Purpose: to hold the foot of an upright guide rod that keeps a moving bracket from turning.

The rod is hardened shafting, 30 mm across, with a flat end and an M16 thread 26 deep in its soft core. It runs in a bushing up to 345 mm above the block's top, which may push it sideways with about 450 N, to and fro, every 5 s.

The block mounts on a vertical face, and the rod's axis is 25 mm from that face. In the face are M8 threads 16 to each side of the rod's axis, in two rows 36 apart. Halfway between the rows two 8 mm dowels stand 11 proud, also 16 to each side. The rod's end is 47 above the lower row. The block travels with the bracket, indoors. Quantity: one a year.

At the block the side push has grown to 450 N x 345 mm = 155 N m. An M16 thread with a 13.5 mm root would see about 640 MPa from that. The 30 mm rod at its full diameter sees 59 MPa. So it stands in a socket, bored 25 mm deep from the top with a flat floor, and an M16 screw from below holds it down through a 17 mm hole.

The block is S355 bright bar, 48 x 50 mm and 82 high. That leaves 9 mm of wall beside the socket and puts the rod 25 mm from the mounting face. The M8 screws pass right through in 9 mm holes, below the socket. The dowel holes are reamed 14 mm deep, so the pins don't touch bottom and the block can seat on its face. It is enamelled at the end.

The part in CadQuery (millimetres):

```python
"""Guide block. The rod's axis is x = y = 0, and z runs up from the block's underside; the mounting face is y = -25, and the lower screws lie at z = 10.
GUIDE_X and GUIDE_BLOCK_Z are the block's place on the bracket, and cancel out here."""

import math
import cadquery as cq

SIDES = (-1, 1)
CLEAR = {4: 4.5, 5: 5.5, 6: 6.6, 8: 9, 10: 11, 12: 13, 16: 17}
EDGE = 0.5  # lead-in at the mouths of reamed and bored holes

ROD_IN = 25
DOWEL_D = 8
DOWEL_IN = 12
GUIDE_X = 108
GUIDE_D = 30
GUIDE_BLOCK_W, GUIDE_BLOCK_D, GUIDE_BLOCK_H = 48, 50, 82
GUIDE_BLOCK_Z = 250
GUIDE_SCREW_AT, GUIDE_DOWEL_AT = ([(GUIDE_X + s * 16, GUIDE_BLOCK_Z + z) for z in heights for s in SIDES] for heights in ((10, 46), (28,)))

# the block, with the rod's bore and the clearance hole below it
part = (
    cq.Workplane("XY")
    .box(GUIDE_BLOCK_W, GUIDE_BLOCK_D, GUIDE_BLOCK_H, centered=(True, True, False))
    .edges("|Z").fillet(2)
    .faces(">Z").workplane(origin=(0, 0, GUIDE_BLOCK_H))
    .cboreHole(CLEAR[16], GUIDE_D + 0.02, ROD_IN)
    .faces(">Z").edges(cq.selectors.RadiusNthSelector(-1)).chamfer(EDGE)
)

# screw holes, through from the mounting face
screws = (
    cq.Workplane("XZ", origin=(0, -GUIDE_BLOCK_D / 2, 0))
    .pushPoints([(x - GUIDE_X, z - GUIDE_BLOCK_Z) for x, z in GUIDE_SCREW_AT])
    .circle(CLEAR[8] / 2)
    .extrude(-(GUIDE_BLOCK_D + 1))
)
part = part.cut(screws)

# reamed dowel hole, with its mouth and the drill's point
r, depth = DOWEL_D / 2, DOWEL_IN + 2
dowel = (
    cq.Workplane("XY", origin=(0, -GUIDE_BLOCK_D / 2, 0))
    .polyline([(0, 0), (r + EDGE, 0), (r, EDGE), (r, depth), (0, depth + r * math.tan(math.radians(31)))])
    .close()
    .revolve(360, (0, 0, 0), (0, 1, 0))
)
for x, z in GUIDE_DOWEL_AT:
    part = part.cut(dowel.translate((x - GUIDE_X, 0, z - GUIDE_BLOCK_Z)))

result = part
```
